Two ring magnets, one above and one below a steel thrust disc, hold a pump's 5.8 kg rotor at its height. Both use the same body, so 800 are needed a year.

The datum is the face toward the disc. The disc is 66 mm across and runs 0.4 mm away, or 0.6 mm at lift-off, when the magnet must pull at least three times the rotor's 57 N. The coil has 160 turns of 0.67 mm wire and takes 4 A at peak.

The back lies at 16 mm. In the upper magnet it also keeps in a touchdown bearing 37 mm across, which can press on its outer race with 1,900 N. Shaft parts up to 28 mm thick pass through the middle. Four M4 screws on a 75 mm circle, starting at 45°, clamp the set. A spacer ring, 68 to 86 mm across, bears on the datum face.

Wire looms bend past the back edge at 90°, 180° and 270°. The coil's two leads must leave clear of it. Rough vacuum.

Pull comes from pole area, so the cup is mild steel, turned with a coil groove open toward the disc. The groove is 9 mm wide and 12 mm deep. It leaves an inner pole from 32 to 42 mm diameter and an outer one from 60 mm, together 1,175 mm² opposite the disc. At lift-off the field is 4π × 10⁻⁷ × 640 / 0.0012 = 0.67 T, which pulls about 210 N, 3.7 times the weight.

Behind the groove 4 mm of steel remains. Round the inner pole that is about 528 mm², so it carries 0.67 × 581 / 528 = 0.74 T, far from saturation.

The 32 mm bore clears the shaft parts by 2 mm and laps the bearing's race by 2.5 mm. Its 206 mm² of contact, inside the broken edges, bears 1,900 / 206 = 9 MPa.

A 5 mm slot, milled in the back at 165°, lets the leads out. Turned over, the cup has it at 195°, so both stay 15° from the nearest loom. A 2 mm chamfer protects the looms, and nickel plating stops rust.

The model, in OpenSCAD:

```openscad
// Magnet cup.

$fn = 192;

EDGE = 0.3;
CLEAR_4 = 4.5;
LINER = 0.2;
MAGNET_SCREWS = [37.5, 4, 45];
WIRE_SLOT = [5, 4.5];
LOWER_BEARING = [10, 18.5, 9];
CUP_R = 43;
CUP_H = 16;
CUP_GROOVE = [21, 30, 12];
CUP_SLOT = 165;
WIRE_CHAMFER = 2;

inner = CUP_GROOVE[0];
outer = CUP_GROOVE[1];
depth = CUP_GROOVE[2];
bore_r = LOWER_BEARING[1] - 2.5;
eps = 0.01;


module body() {
    rotate_extrude()
        polygon([
            [bore_r + EDGE, 0],
            [CUP_R - EDGE, 0],
            [CUP_R, EDGE],
            [CUP_R, CUP_H - WIRE_CHAMFER],
            [CUP_R - WIRE_CHAMFER, CUP_H],
            [bore_r + EDGE, CUP_H],
            [bore_r, CUP_H - EDGE],
            [bore_r, EDGE]
        ]);
}

module groove() {
    translate([0, 0, -eps])
        linear_extrude(depth + eps)
            difference() {
                circle(outer);
                circle(inner);
            }
}

module magnet_screws() {
    for (i = [0 : MAGNET_SCREWS[1] - 1])
        rotate(MAGNET_SCREWS[2] + i * 360 / MAGNET_SCREWS[1])
            translate([MAGNET_SCREWS[0], 0, -eps])
                cylinder(d = CLEAR_4, h = CUP_H + 2 * eps);
}

// both leads leave the coil's back here, clear of the looms
module wire_slot() {
    rotate(CUP_SLOT)
        translate([0, 0, CUP_H - WIRE_SLOT[1]])
            linear_extrude(WIRE_SLOT[1] + eps)
                hull()
                    for (x = [inner + WIRE_SLOT[0] / 2 + LINER, CUP_R + WIRE_SLOT[0]])
                        translate([x, 0])
                            circle(d = WIRE_SLOT[0]);
}

difference() {
    body();
    groove();
    magnet_screws();
    wire_slot();
}
```
